The operator of a site robot stands behind it, eyes about 650 mm above and 900 mm behind the controls. This part is the control panel's front and top. It stands on a flat steel hood, is 400 mm wide, and meets a back panel 183 mm behind its lower front edge and 200 mm high. Two cheeks folded from that panel close the ends, and are welded under this part's side edges. It holds a touch screen (cut-out 192 × 138 mm), five 19 mm buttons, a 16 mm stop button, two 16 mm sockets, a gauge (56 × 26 mm), a 10 mm key switch, and two tubular handles with M6 screws 182 mm apart, by which the robot is pushed. Threaded backing plates lie behind the handles. Rain and wet sponges must stay out. 200 a year.

Sight line first: 650 up over 900 back is about 36°, so a panel that rises at 55° faces the eyes almost squarely.

Riser, slope and top are one sheet of 1.9 mm DC01, folded twice, so no seam crosses the wet front. Mild steel also welds tight to the hood. The riser is 20 mm high and takes the key switch. The slope is 220 mm long, which fits the handles' 182 mm and the screen's 138 mm with the gauge and sockets below it. The screen is in the middle, two buttons and the stop on the left, three buttons on the right, and the handles outermost, 185 mm from centre, where pushing hands don't cover anything.

All openings on the slope are laser cut before folding, with 0.2 mm of play on the round fittings. The key switch's hole is so near a fold that it is drilled afterwards.

The part in CadQuery (millimetres):

```python
"""Console face. Riser, slope and top in one sheet; the origin is the middle of the riser's foot."""

import math
import cadquery as cq

RIGHT = (1, 0, 0)
SIDES = (-1, 1)


def sin(degrees):
    return math.sin(math.radians(degrees))


def cos(degrees):
    return math.cos(math.radians(degrees))


def tan(degrees):
    return math.tan(math.radians(degrees))


def row(count, pitch, centre=0):
    return [centre + (k - (count - 1) / 2) * pitch for k in range(count)]


SHEET = 1.9
BEND_R = 2  # inside radius of every fold
CLEAR = {3: 3.4, 4: 4.5, 5: 5.5, 6: 6.6, 8: 9, 10: 11}
CONSOLE_W, RISER, SLOPE, SLOPE_L = 400, 20, 55, 220
CONSOLE_DEPTH = 183
CONSOLE_H = RISER + SLOPE_L * sin(SLOPE)
BUTTON_X, BUTTON_ROWS = 148, row(3, 50, 130)
STOP_AT = (-BUTTON_X, BUTTON_ROWS[2])
BUTTONS = [(s * BUTTON_X, up) for s in SIDES for up in BUTTON_ROWS if (s * BUTTON_X, up) != STOP_AT]
BUTTON_THREAD, STOP_THREAD, PORT_THREAD, LOCK_THREAD, PANEL_PLAY = 19, 16, 16, 10, 0.2
PORTS = [(s * 40, 26) for s in SIDES]
GAUGE_AT = (138, 23)
GAUGE_CUT = (56, 26)
SCREEN_AT = (0, 124)
SCREEN_CUT = (192, 138)
HANDLE_X = 185
HANDLE_SCREWS = (25, 207)
LOCK_X, LOCK_Z = -186, 10

CONSOLE_LINE = [(0, 0), (0, RISER), (SLOPE_L * cos(SLOPE), CONSOLE_H), (CONSOLE_DEPTH, CONSOLE_H)]
INNER_LINE = [
    (SHEET, 0),
    (SHEET, RISER - SHEET * tan((90 - SLOPE) / 2)),
    (SLOPE_L * cos(SLOPE) + SHEET * tan(SLOPE / 2), CONSOLE_H - SHEET),
    (CONSOLE_DEPTH, CONSOLE_H - SHEET),
]
CONSOLE_SLOPE = cq.Plane((0, 0, RISER), RIGHT, (0, -sin(SLOPE), cos(SLOPE)))
HANDLE_FEET = [(s * HANDLE_X, up) for s in SIDES for up in HANDLE_SCREWS]


def console_openings():
    openings = cq.Sketch().push([SCREEN_AT]).rect(*SCREEN_CUT).reset().vertices().fillet(1).reset()
    openings = openings.push([GAUGE_AT]).rect(*GAUGE_CUT).reset()
    for spots, thread in ((BUTTONS, BUTTON_THREAD), ([STOP_AT], STOP_THREAD), (PORTS, PORT_THREAD)):
        openings = openings.push(spots).circle((thread + PANEL_PLAY) / 2).reset()
    return openings.push(HANDLE_FEET).circle(CLEAR[6] / 2).reset()


face = (
    cq.Workplane("YZ", origin=(-CONSOLE_W / 2, 0, 0))
    .polyline(CONSOLE_LINE + INNER_LINE[::-1])
    .close()
    .extrude(CONSOLE_W)
)
for line, radius in ((CONSOLE_LINE, BEND_R + SHEET), (INNER_LINE, BEND_R)):
    for y, z in line[1:3]:
        face = face.edges(cq.selectors.NearestToPointSelector((0, y, z))).fillet(radius)

face = (
    face.copyWorkplane(cq.Workplane(CONSOLE_SLOPE))
    .placeSketch(console_openings())
    .cutBlind(-2 * SHEET)
    .copyWorkplane(cq.Workplane("XZ", origin=(LOCK_X, 0, LOCK_Z)))
    .circle((LOCK_THREAD + PANEL_PLAY) / 2)
    .cutBlind(-2 * SHEET)
)

result = face
```
